The upper link of a robot arm with 20 kg payload, between shoulder and elbow.
- Datum: the shoulder-side end face. The two end fittings' shoulders are 594 mm apart.
- Each fitting has a plug 119.8 mm across and 50 mm long, to be bonded in with a line of 0.1 mm. Four M4 threads in it lie 36 mm from its shoulder, 45° off the arm's plane.
- Two bought hose clamps for a 127 mm tube sit at 13 and 581 mm.
- A cable harness 12 mm thick runs through.
- Bending: 565 N·m held, up to 970 N·m for a moment when a brake shuts.
- Its mass loads the shoulder, so it should be light and stiff.
- Visible; 150 a year.

Bending and low mass call for a thin round tube. The clamps set 127 mm outside, and I take 6061-T6 with a 4 mm wall, extruded and sawn to 594 mm.

The honed ends are the weakest place. With 3.5 mm of wall and four screw holes, 970 N·m gives about 25 MPa, far below what the alloy bears. Stiffness matters more: under 565 N·m along its whole length the tube would bend by 565,000 × 594 / (69,000 × 2.93 × 10⁶) = 0.0017 rad.

An extruded bore is too rough and uneven for a 0.1 mm bond line. Both ends are therefore honed from 119 to 120 mm, 52 mm deep, so the 50 mm plug never touches bottom. Four countersunk M4 holes at each end, 36 mm in, hold the fittings in line while the glue sets and back up the bond.

The part in CadQuery (millimetres):

```python
"""Upper arm tube."""

import math
import cadquery as cq

UPPER_ARM = 860
LARGE_BRANCH = 132
MEDIUM_BRANCH = 112
SHOULDER_CONE = 12
UPPER_CONE = 10
UPPER_TUBE = 127
UPPER_WALL = 4
UPPER_SEAT = 120
SEAT_L = 52
UPPER_START = LARGE_BRANCH + SHOULDER_CONE
UPPER_LENGTH = UPPER_ARM - UPPER_START - MEDIUM_BRANCH - UPPER_CONE
TUBE_SCREW = 4
TUBE_SCREWS = 4
TUBE_SCREW_AT = 36
CLEAR = {3: 3.4, 4: 4.5, 5: 5.5, 6: 6.6, 8: 9, 10: 11, 12: 13.5, 16: 17.5}
SINK, SUNK = 2.24, 0.5            # countersunk head over the thread's diameter; its depth under a round face


def countersunk(body, diameter, count, heights, size, depth):
    """Holes for ISO 10642 screws in a round wall."""
    for k in range(count):
        # half a pitch off the x axis
        angle = 2 * math.pi * (k + 0.5) / count
        x, y = math.cos(angle), math.sin(angle)
        plane = cq.Plane(
            origin=(x * diameter / 2, y * diameter / 2, 0),
            xDir=(0, 0, 1),
            normal=(x, y, 0),
        )
        body = (
            body.copyWorkplane(cq.Workplane(plane))
            .pushPoints([(z, 0) for z in heights])
            .cskHole(CLEAR[size], SINK * size + 2 * SUNK, 90, depth=depth)
        )
    return body


def make_arm_tube(diameter, wall, seat, length):
    tube = (
        cq.Workplane("XY")
        .circle(diameter / 2)
        .circle(diameter / 2 - wall)
        .extrude(length)
        .faces("<Z").workplane().hole(seat, SEAT_L)
        .faces(">Z").workplane().hole(seat, SEAT_L)
    )
    heights = [TUBE_SCREW_AT, length - TUBE_SCREW_AT]
    return countersunk(tube, diameter, TUBE_SCREWS, heights, TUBE_SCREW, wall + 1)


result = make_arm_tube(UPPER_TUBE, UPPER_WALL, UPPER_SEAT, UPPER_LENGTH)
```
